This upright wall divides a water purifier's cartridge bay (left) from its plumbing (right). Datum: x from the cabinet's centre, y back from its front, z up from the bench.

- Left face at x 20. It joins walls at y 132.5 and 476.5, a floor at z 11.5 and a shelf at z 468. A stand covers the left floor up to x 19.25.
- Six units, each on M3 screws 16 mm above and below its centre (y, z): 225, 440; 369, 282; 251, 226; 189, 226; 400, 135; 273, 180.
- Three cells on M3 screws at (-12, -11) and (12, 11) from 348, 180; 250, 112; 246, 282.
- M16 tube unions at y 179, 263, 347 and 431, z 401.5; cartridges push on each with 25 N.
- Cartridge rails, 24 x 3 mm, enter at y 221 and 389, z 356.
- Tubes in 20 mm grommets cross at 164, 441.5 and 458, 384.
- 500 a year.

Nearly everything here is a hole in an exact place, which suits laser-cut sheet: 1.5 mm DC01 steel, bent and coated with the chassis.

The plate fills the opening, 344 x 456.5 mm, and has a flange on each edge for spot welds. Three fold left, into the cartridge bay. The lowest folds right, because the stand leaves under 1 mm of free floor on the left.

The 18 holes for units and cells are 4.2 mm, for pressed-in M3 nuts, so that each unit can be screwed on from the plumbing side alone. The union holes are 16.5 mm, 0.5 over the thread.

The rail slots measure 25 x 5.5 mm. That leaves 0.5 mm a side across, where the rail must line the cartridge's tubes up with the unions, and 1.25 mm above and below, where the stand already sets the height and a tight slot would fight it.

CAD program (FreeCAD, mm):

```python
"""Partition."""

import FreeCAD as App
import Part
from FreeCAD import Vector
from math import sqrt

TUBE_R = 26  # 1/4 inch PE tube bears a radius of 25
STRAIGHT = 10
LINK_GAP = 8
LEAD = STRAIGHT + TUBE_R
GROMMET_HOLE = 20
CLINCH_3 = (3, 4.2, 6.3, 1.5)
SHEET = 1.5
BEND = 3
LIP = 17
PLAY = 0.5
BASE_Z, SHELF_Z, FRONT_Y, REAR_Y = 10, 468, 131, 478
FLOOR = BASE_Z + SHEET
Y0 = FRONT_Y + SHEET
Y1 = REAR_Y - SHEET
STAND = (136, 20)
MODULE_Y = (221, 389)
TWIN = 84
CAN_H = 292
PLATE = 3
RIB_H = 16
RIM = 6
RAIL_W = 24
CAN_Z = FLOOR + STAND[1] + RIB_H + PLATE + RIM
LID_Z = CAN_Z + CAN_H + RIM
CONNECTOR = 18
ELBOW_RISE = 10
PORT_Z = LID_Z + PLATE + RIB_H + CONNECTOR + ELBOW_RISE
PORT_Y = [y + side * TWIN / 2 for y in MODULE_Y for side in (-1, 1)]
UNIT_HALF = 27
UNIT_FIX = 16
CROSS = 20
BULKHEAD_IN = 26
BULKHEAD_D = 16
CELL = (44, 34, 35)
CELL_FIX = [(-12, -11), (12, 11)]
CELL_HALF = CELL[0] / 2 + CONNECTOR
ROW_Y = REAR_Y - BULKHEAD_IN - LINK_GAP
FEED_Z = 440
RETURN_Z = 282
DISPENSE_Z = 226
GRADE2_Z = 180
OXIDISED_Z = 112
SWITCH_Z = 135
INLET_VALVE_Y = 225
OXIDISED_Y = 250
SWITCH_Y = 400
PASS_HOLES = [(164, FEED_Z + 1.5), (458, 384)]
Z = Vector(0, 0, 1)


def holes(places, d):
    return [Part.makeCylinder(d / 2, SHEET, Vector(x, y, 0)) for x, y in places]


def flange(start, end, angle=90):
    """A bent edge on a plate that lies on z = 0, to the left of start-end; a positive angle folds up."""
    out = (end - start).normalize().cross(Z)
    fold = Z if angle > 0 else -Z
    hinge = start + Z * (BEND if angle > 0 else SHEET - BEND)
    inner = BEND - SHEET

    def arc(r):
        return [hinge - fold * r, hinge + (out - fold) * (r / sqrt(2)), hinge + out * r]

    a, a_mid, b = arc(BEND)
    d, d_mid, c = arc(inner)
    tip_b, tip_c = b + fold * LIP, c + fold * LIP
    profile = Part.Wire([
        Part.Arc(a, a_mid, b).toShape(),
        Part.LineSegment(b, tip_b).toShape(),
        Part.LineSegment(tip_b, tip_c).toShape(),
        Part.LineSegment(tip_c, c).toShape(),
        Part.Arc(c, d_mid, d).toShape(),
        Part.LineSegment(d, a).toShape(),
    ])
    return Part.Face(profile).extrude(end - start)


def tray(x0, y0, x1, y1, angles, cutback):
    """Four flanges on a plate, counted from its low edge."""
    corners = [Vector(x0, y0, 0), Vector(x1, y0, 0), Vector(x1, y1, 0), Vector(x0, y1, 0)]
    flanges = []
    for start, end, angle in zip(corners, corners[1:] + corners[:1], angles):
        along = (end - start).normalize() * cutback
        flanges.append(flange(start + along, end - along, angle))
    return flanges


def row(start, *halves):
    """The middles of units that follow each other toward the front, a link tube between each two."""
    return [start - 2 * sum(halves[:k]) - k * LINK_GAP - half for k, half in enumerate(halves)]


JOIN_Y, RETURN_VALVE_Y, FORK_Y, GRADE1_Y = row(ROW_Y, CROSS, UNIT_HALF, CROSS, CELL_HALF)
DISPENSE_VALVE_Y, METER_Y = row(FORK_Y - LEAD, UNIT_HALF, UNIT_HALF)
GRADE2_Y, LIMIT_Y = row(JOIN_Y - LEAD, CELL_HALF, UNIT_HALF)
VALVES = [(INLET_VALVE_Y, FEED_Z), (RETURN_VALVE_Y, RETURN_Z), (DISPENSE_VALVE_Y, DISPENSE_Z)]
CELLS = [(GRADE2_Y, GRADE2_Z), (OXIDISED_Y, OXIDISED_Z), (GRADE1_Y, RETURN_Z)]  # Grade 2, oxidised, Grade 1
METER, SWITCH = (METER_Y, DISPENSE_Z), (SWITCH_Y, SWITCH_Z)
LIMIT = (LIMIT_Y, GRADE2_Z)  # if the way to the tank is shut, this switch stops the pumps and closes the inlet valve
UNIT_SCREWS = [(y, z + dz) for y, z in (*VALVES, METER, SWITCH, LIMIT) for dz in (-UNIT_FIX, UNIT_FIX)]
CELL_SCREWS = [(y + dy, z + dz) for y, z in CELLS for dy, dz in CELL_FIX]


def make_partition():
    """Seen from the plumbing side; its flanges fold toward the cartridge bay, all but the lowest.

    Here x is the brief's y, y is the brief's z, and z runs right from the left face, which lies at the brief's x 20.
    """
    edges = (Y0 + BEND, FLOOR + BEND, Y1 - BEND, SHELF_Z - BEND)
    x0, y0, x1, y1 = edges
    sheet = Part.makeBox(x1 - x0, y1 - y0, SHEET, Vector(x0, y0, 0))
    cuts = holes(UNIT_SCREWS + CELL_SCREWS, CLINCH_3[1])
    cuts += holes([(y, PORT_Z) for y in PORT_Y], BULKHEAD_D + PLAY)
    cuts += holes(PASS_HOLES, GROMMET_HOLE)
    slot_w, slot_h = RAIL_W + 2 * PLAY, PLATE + 2.5
    for y in MODULE_Y:  # slots for the modules' rails
        cuts.append(Part.makeBox(slot_w, slot_h, SHEET, Vector(y - slot_w / 2, LID_Z + PLATE / 2 - slot_h / 2, 0)))
    sheet = sheet.cut(cuts)
    flanges = tray(*edges, angles=(90, -90, -90, -90), cutback=LIP + BEND)
    return sheet.multiFuse(flanges).removeSplitter()


result = make_partition()
Part.show(result)
```
